The rear of a robot's electronics tower needs a seat for a removable, gasketed door, and this part must also keep the tower square when someone pushes its top sideways with 100 N. The aluminium side walls' inner faces are 156 mm from the middle at 470 mm above ground, where the 4.76 mm floor plate starts, and 129 at 1,097, where the top closes it. The door reaches from 478 to 1,090 mm, with its sides 10 mm inside the walls, and its foam seal goes from 3 mm to 2 when it is fastened; rain runs down the outside, some water may get in, and 60 are needed a year.

A ring cut from one sheet gives the seal a flat seat without joints. I laser-cut it from 3.04 mm 5052 and weld it to walls and top.

The opening lies 22 mm inside the door's edge, which leaves room for foam and screws. Each side strip is so 32 mm wide. If the frame took the whole push alone, a leg would carry 50 N over half its 568 mm height: 14 N m, or about 30 MPa at a screw hole.

Ten M4 clinch nuts, 142 mm apart up both sides, take the door's screws; they are pressed in from inside. Nuts and foam alone wouldn't stop the door at 2 mm: an M4 screw tightened to 1 N m pulls with over 1,000 N and crushes the foam round it. So each screw goes through an aluminium spacer ring between frame and door, 2 mm thick, 4.3 inside and 8 outside, which bears on the sheet round the nut's 5.4 mm hole. The rings are glued to the painted frame, each centred by a screw, and so stay there when the door comes off. I ask the gasket's designer for 8.5 mm holes in the foam, instead of 5, to clear them. Two notches at the foot, 16 wide and 8 high, end just where the door begins and drain the tower. The floor plate stands behind their lower part, so just over 3 mm of their height is open.

The model, in CadQuery:

```python
"""Door frame. The back of the tower, drawn lying flat: x runs across from the middle, y up the back from the ground, z outward. In place it leans inward by 1.5 degrees"""

import math
import cadquery as cq

SHEET = 3.04
CLINCH = {4: (5.4, 7.9, 2), 5: (6.4, 8.7, 2), 6: (8.7, 11, 4)}  # self-clinching nuts: the hole, and the body's diameter and height
DECK_Z = 470
TOWER_TOP = 1100
TOWER_Y = 159
LEAN_X = 1.5
LEAN_Y = 2.5
DOOR_Z, DOOR_INSET, DOOR_LAP = (478, 1090), 10, 22
DOOR_SCREW_Z = range(500, 1070, 142)


def tan(degrees):
    return math.tan(math.radians(degrees))


def mirrored(half):
    """A whole outline from its half at x >= 0."""
    return [*half, *[(-x, y) for x, y in reversed(half) if x]]


def tower_y(z):
    return TOWER_Y - (z - DECK_Z) * tan(LEAN_Y)


def inner_y(z):
    """Up to the side walls, less the gap for the weld."""
    return tower_y(z) - SHEET - 0.15


WALL_TOP = TOWER_TOP - SHEET
END_WALL_Z = 800
END_WALL_TOP = END_WALL_Z + (WALL_TOP - END_WALL_Z) / math.cos(math.radians(LEAN_X))  # up to the tower's top, for the weld


def door_outline(inset):
    low, high = DOOR_Z[0] + inset, DOOR_Z[1] - inset
    return mirrored([(inner_y(z) - DOOR_INSET - inset, z) for z in (low, high)])


DOOR_SCREWS = [(s * round(inner_y(z) - DOOR_INSET - DOOR_LAP / 2), z) for z in DOOR_SCREW_Z for s in (-1, 1)]

opening = (
    cq.Workplane("XY")
    .polyline(door_outline(DOOR_LAP))
    .close()
    .extrude(-SHEET)
    .edges("|Z")
    .fillet(8)
)

drains = (
    cq.Workplane("XY")
    .pushPoints([(-60, DECK_Z), (60, DECK_Z)])
    .rect(16, 2 * (DOOR_Z[0] - DECK_Z))
    .extrude(-SHEET)
    .edges("|Z")
    .fillet(3)
)

result = (
    cq.Workplane("XY")
    .polyline(mirrored([(inner_y(z), z) for z in (DECK_Z + 0.1, END_WALL_TOP)]))
    .close()
    .extrude(-SHEET)
    .cut(opening)
    .pushPoints(DOOR_SCREWS)  # a 2 mm spacer ring, glued on outside round each, stops the door
    .circle(CLINCH[4][0] / 2)
    .cutBlind(-SHEET)
    .cut(drains)
)
```
